A heated drawer slides out of the side of a food machine, and this is the face that the cook sees and pulls. The drawer runs in an opening 210 mm wide and 50 mm high; take its lower left corner as the datum, seen from outside. A bridge handle is held by two M6 screws at 99 and 193 mm across, 30 mm up. A thermostat sits behind the face at 29 mm across and 28 mm up, with a 6 mm shaft and M4 screws 14 mm above and below it. The drawer's sheet metal body ends flat against the back of the face. Pulls reach 100 N. There are 58 mm between the opening and the counter. Splashes and wiping are constant. Make 150 a year.

The face has to cover the opening, carry the handle and be wiped clean. A single laser-cut blank of 1.5 mm 304 with one bend does that, and it welds to the drawer's body.

It is 212 mm wide and reaches 1 mm past the opening at both sides and at the top, which hides the gap. At the bottom it goes 10 mm lower and turns outward for 16 mm beyond the face. That lip stiffens the free lower edge, which the body behind doesn't support. But it also holds two corners out where a hand wipes, and square corners with sharp edges would cut that hand. So all four corners of the face have a 3 mm radius, and its outline has a 0.25 mm break on both sides of the sheet. The holes, which handle and knob cover, are only deburred. At 3 mm the top corners still cover those of the opening, by 0.17 mm; at 4 mm they would bare them.

The handle gets 6.6 mm holes, and the thermostat's screws 4.5 mm ones. The shaft passes a 9 mm hole, 1.5 mm clear all round, so it never rubs on the sheet. Left open, that ring would let splashes creep through to the thermostat, which carries 230 V. So a 0.5 mm silicone gasket lies between thermostat and face, with a 5.5 mm hole that closes on the shaft. It draws the knob in by as much, which leaves 0.3 of the 0.8 mm between the knob and the thermostat's screw heads; with a 1 mm gasket the knob would grind on them.

The part in CadQuery (millimetres):

```python
"""Drawer front. x points out of the machine, y to the right as seen from outside, and z up from the counter.
The opening's lower left corner lies at y = -337, z = 58."""

import cadquery as cq

SKIN = 1.5
EDGE_BREAK = 0.25
CLEAR = {3: 3.4, 4: 4.5, 5: 5.5, 6: 6.6, 8: 9}
RUNNER_Y = (-337, -127)
RUNNER_Z = (58, 108)
DRAWER_FACE = 200
DRAWER_KNOB = (-308, 86)
HANDLE_HOLES = [(-238, 88), (-144, 88)]


def make_drawer_front():
    front = (
        cq.Workplane("XZ", origin=(0, RUNNER_Y[1] + 1, 0))
        .moveTo(DRAWER_FACE - SKIN, RUNNER_Z[1] + 1)
        .lineTo(DRAWER_FACE - SKIN, 48 + 2 * SKIN)
        .tangentArcPoint((DRAWER_FACE + SKIN, 48), relative=False)
        .lineTo(DRAWER_FACE + 16, 48)
        .lineTo(DRAWER_FACE + 16, 48 + SKIN)
        .lineTo(DRAWER_FACE + SKIN, 48 + SKIN)
        .tangentArcPoint((DRAWER_FACE, 48 + 2 * SKIN), relative=False)
        .lineTo(DRAWER_FACE, RUNNER_Z[1] + 1)
        .close()
        .extrude(RUNNER_Y[1] - RUNNER_Y[0] + 2)
    )
    front = front.edges("(|X and >Z) or (|Z and >X)").fillet(3)  # the four corners
    front = front.faces(">Z").edges("|Y").chamfer(EDGE_BREAK)  # from the top edges it runs on round the whole outline
    return (
        front.copyWorkplane(cq.Workplane("YZ", origin=(DRAWER_FACE, 0, 0)))
        .pushPoints(HANDLE_HOLES)
        .hole(CLEAR[6])
        .pushPoints([DRAWER_KNOB])
        .hole(9)  # the gasket behind it closes on the shaft
        .pushPoints([(DRAWER_KNOB[0], DRAWER_KNOB[1] + dz) for dz in (-14, 14)])
        .hole(CLEAR[4])
    )


result = make_drawer_front()
```
